A small air cylinder needs its rear end closed so that it can still be opened for new seals. Heights run forward from the cylinder's mounting face.

- The bore is 32 mm from z = 5 forward and 34 mm behind that, with a shoulder between. A chamfer at the shoulder, from 32.8 mm at z = 5 to 32 mm at z = 6, leads the O-ring in; the O-ring's groove must lie forward of it.
- A 1.5 mm thick circlip holds the cap from behind; its front face is at z = 3.5. Its groove runs from z = 2 to 3.6, and the cap must be able to move forward clear of it while the circlip goes in.
- An air hole enters the bore from z = 9.25 and must stay open, also with the cap pushed forward.
- The piston comes back to z = 10.7.
- Seal: O-ring 29.5 x 1.5.
- Pressure up to 0.6 MPa on the 32 mm bore, 60 times a minute.
- Quantity: 1,000 a year.

Air pushes the cap back with 0.6 × 804 = 483 N, so it needs a flange for the circlip and a plug for the seal. All of it is round, and it is turned from 6061-T6 bar and hard anodised.

The flange is 33.9 mm across and 1.35 mm thick. Between the circlip's groove and the shoulder there is 1.4 mm, so a cap pushed home just clears the groove. Shear at the flange's root is 483/(π × 31.92 × 1.35) = 3.6 MPa.

The total height is 5.6 mm. Pushed against the shoulder, the cap then ends at z = 9.25, at the edge of the air hole. The O-ring groove is 2 mm wide and leaves 1.2 mm to the bore's wall, which squeezes the 1.5 mm cord by a fifth. A 0.3 mm chamfer leads the plug in.

The cap has nothing to pull it by, so air pushes it out. Vent the cylinder, take the circlip out and hold the mounting face down on a bench. Air at 0.1 MPa through the air hole then pushes with 0.1 × 804 = 80 N, enough for the O-ring's friction. After 3.5 mm the cap lands on the bench with its O-ring out of the bore. Shut the air off before lifting the cylinder. Never do this with the end uncovered or at full pressure: 483 N would shoot the cap out.

The part in CadQuery (millimetres):

```python
"""Cap. Its rear face is z = 0 here and lies at z = 3.5 in the cylinder; z runs forward."""

import cadquery as cq

EDGE = 0.3  # broken edges
SEAT_PLAY = 0.08
BORE = 32
PLUG_D = BORE - SEAT_PLAY
O_GROOVE_W = 2
O_GROOVE_H = 1.2
CAP_H, CAP_FLANGE_D, CAP_FLANGE_H, CAP_GROOVE_Z = 5.6, 33.9, 1.35, 2.5  # pushed home, the flange clears the circlip's groove


flange, plug, root = CAP_FLANGE_D / 2, PLUG_D / 2, BORE / 2 - O_GROOVE_H
cap = (
    cq.Workplane("XZ")
    .polyline([(0, 0), (flange, 0), (flange, CAP_FLANGE_H), (plug, CAP_FLANGE_H),
               (plug, CAP_GROOVE_Z), (root, CAP_GROOVE_Z), (root, CAP_GROOVE_Z + O_GROOVE_W), (plug, CAP_GROOVE_Z + O_GROOVE_W),
               (plug, CAP_H), (0, CAP_H)])
    .close()
    .revolve(360, (0, 0, 0), (0, 1, 0))
    .faces(">Z").edges("%CIRCLE").chamfer(EDGE)
)

result = cap
```
